- Job: carry the three lower wheels of the right-hand rubber track, and join them to a mower's body.
- Datum: the track's middle plane, the ground, and x = 0 at the middle wheel, positive to the tail.
- Body: a side plate 90 mm inboard, x -208 to 290, its lower edge at z 148. Gussets stand on the beam at x -195, 105 and 278.
- Wheels: 36 mm wide; end wheels of radius 85 at x -290 and 310, z 118; middle wheel of radius 72 at x 0, z 105.
- Axles: M10 bolts at both ends, 72 mm between supports. A separate inner leg holds the inboard ends.
- The end axles must slide lengthways to tension the track.
- Room: the track's guide horns reach up to z 55.
- Load: 1,340 N on one end wheel, shared by two legs.
- Mud, stones and wet grass; 600 a year.

The outboard axle ends need a leg, and the leg needs a bridge over the wheels to the body. One 4 mm S235 sheet with a single bend gives both, and leaves no weld along the outer corner.

The shelf's top lies at z 158, 10 mm above the side plate's lower edge, so it can be welded above and below. The wheels stand higher than that, so the shelf has 42 mm wide openings for them, 3 mm clear on each side. The end ones are open, and a wheel can move out as the track is tensioned.

The leg is 70 mm high and ends 25 mm above the horns. The rear end has the longer lever: with its axle fully out, 670 N acts 143 mm beyond x 190, where the rear opening begins and the shelf no longer holds the leg, and bending is 670 x 143 / 3,267, about 29 MPa. Slots 11 mm high, 67 mm long in front and 83 mm behind, let the end axles slide; the middle one has a plain hole. The leg's ends are round, so that they don't catch stems.

The model, in FreeCAD:

```python
"""Right track beam."""

import math

import FreeCAD as App
import Part
from FreeCAD import Vector

CLEAR = {3: 3.4, 4: 4.5, 5: 5.5, 6: 6.6, 8: 9, 10: 11, 12: 12.5}
BODY_Y = 300
LEG_X = (-208, 290)  # where the side plate meets the track beam
TRACK_Y = 390
CARCASS = 19
LUG_H = 14
IDLER_R = 85
ROLLER_R = 72
TREAD = CARCASS + LUG_H
FRONT_AXLE, MIDDLE_AXLE, REAR_AXLE = (-290, TREAD + IDLER_R), (0, TREAD + ROLLER_R), (310, TREAD + IDLER_R)
BEAM_T, BEAM_TOP, BEAM_LOW, BEAM_GAP, BEAM_X = 4, 158, 80, 72, (-301, 323)
LEG_IN, LEG_OUT = TRACK_Y - BEAM_GAP / 2 - BEAM_T, TRACK_Y + BEAM_GAP / 2 + BEAM_T
AXLE_SLOTS, WHEEL_SLOT_W = [(-322, -255), (255, 338)], 42


def bend(t, x, y, z):
    """Section of a sheet's bend below and inside the corner at y, z; the inner radius is one thickness."""
    r = 2 * t
    cy, cz = y + r, z - r
    c = math.sqrt(0.5)
    a, b = Vector(x, y, cz), Vector(x, cy, z)
    d, e = Vector(x, cy, z - t), Vector(x, y + t, cz)
    return Part.Face(Part.Wire([
        Part.Arc(a, Vector(x, cy - r * c, cz + r * c), b).toShape(),
        Part.LineSegment(b, d).toShape(),
        Part.Arc(d, Vector(x, cy - t * c, cz + t * c), e).toShape(),
        Part.LineSegment(e, a).toShape(),
    ]))


def rounded(corners, radius):
    """A polygon with rounded corners; a third number at a corner is its own radius."""
    points = [Vector(c[0], c[1], 0) for c in corners]
    bends = []
    for i, (c, p) in enumerate(zip(corners, points)):
        r = c[2] if len(c) > 2 else radius
        if not r:
            bends.append((p,))
            continue
        u = (points[i - 1] - p).normalize()
        v = (points[(i + 1) % len(points)] - p).normalize()
        half = u.getAngle(v) / 2
        reach = r / math.tan(half)
        middle = p + (u + v).normalize() * (r / math.sin(half) - r)
        bends.append((p + u * reach, middle, p + v * reach))
    edges = []
    for i, b in enumerate(bends):
        if len(b) == 3:
            edges.append(Part.Arc(*b).toShape())
        edges.append(Part.LineSegment(b[-1], bends[(i + 1) % len(bends)][0]).toShape())
    return Part.Face(Part.Wire(edges))


def slot(x0, x1, y, z, width):
    """A slot through one thickness of the leg, x0 to x1 over its round ends."""
    r = width / 2
    a, b = Vector(x0 + r, y, z - r), Vector(x1 - r, y, z - r)
    c, d = Vector(x1 - r, y, z + r), Vector(x0 + r, y, z + r)
    outline = Part.Wire([
        Part.LineSegment(a, b).toShape(),
        Part.Arc(b, Vector(x1, y, z), c).toShape(),
        Part.LineSegment(c, d).toShape(),
        Part.Arc(d, Vector(x0, y, z), a).toShape(),
    ])
    return Part.Face(outline).extrude(Vector(0, BEAM_T, 0))


def beam_leg(y):
    """A leg of the track beam, with round ends, axle slots and the roller's hole."""
    top = BEAM_TOP - 2 * BEAM_T
    r = (top - BEAM_LOW) / 2
    leg = slot(BEAM_X[0] - r, BEAM_X[1] + r, y, (top + BEAM_LOW) / 2, 2 * r)
    for x0, x1 in AXLE_SLOTS:
        leg = leg.cut(slot(x0, x1, y, FRONT_AXLE[1], CLEAR[10]))
    hole = Part.makeCylinder(CLEAR[10] / 2, BEAM_T + 2, Vector(MIDDLE_AXLE[0], y - 1, MIDDLE_AXLE[1]), Vector(0, 1, 0))
    return leg.cut(hole)


(x0, x1), inner, outer, shelf = BEAM_X, TRACK_Y - LEG_IN + 6, TRACK_Y - LEG_OUT, TRACK_Y - BODY_Y

edge = outer + 2 * BEAM_T
plate = rounded([(x0, edge, 0), (x1, edge, 0), (x1, inner), (LEG_X[1], inner), (LEG_X[1], shelf, 0), (LEG_X[0], shelf, 0),
                 (LEG_X[0], inner), (x0, inner)], 8).extrude(Vector(0, 0, BEAM_T))
w = WHEEL_SLOT_W / 2
for a, b in [(x0 - 30, FRONT_AXLE[0] + 105), (-69, 69), (REAR_AXLE[0] - 120, x1 + 30)]:
    opening = rounded([(a, -w), (b, -w), (b, w), (a, w)], 12).extrude(Vector(0, 0, BEAM_T + 2))
    plate = plate.cut(opening.translated(Vector(0, 0, -1)))
plate.translate(Vector(0, 0, BEAM_TOP - BEAM_T))

corner = bend(BEAM_T, x0, outer, BEAM_TOP).extrude(Vector(x1 - x0, 0, 0))
beam = plate.multiFuse([corner, beam_leg(outer)]).removeSplitter()

result = beam.mirror(Vector(0, 0, 0), Vector(0, 1, 0))
Part.show(result)
```
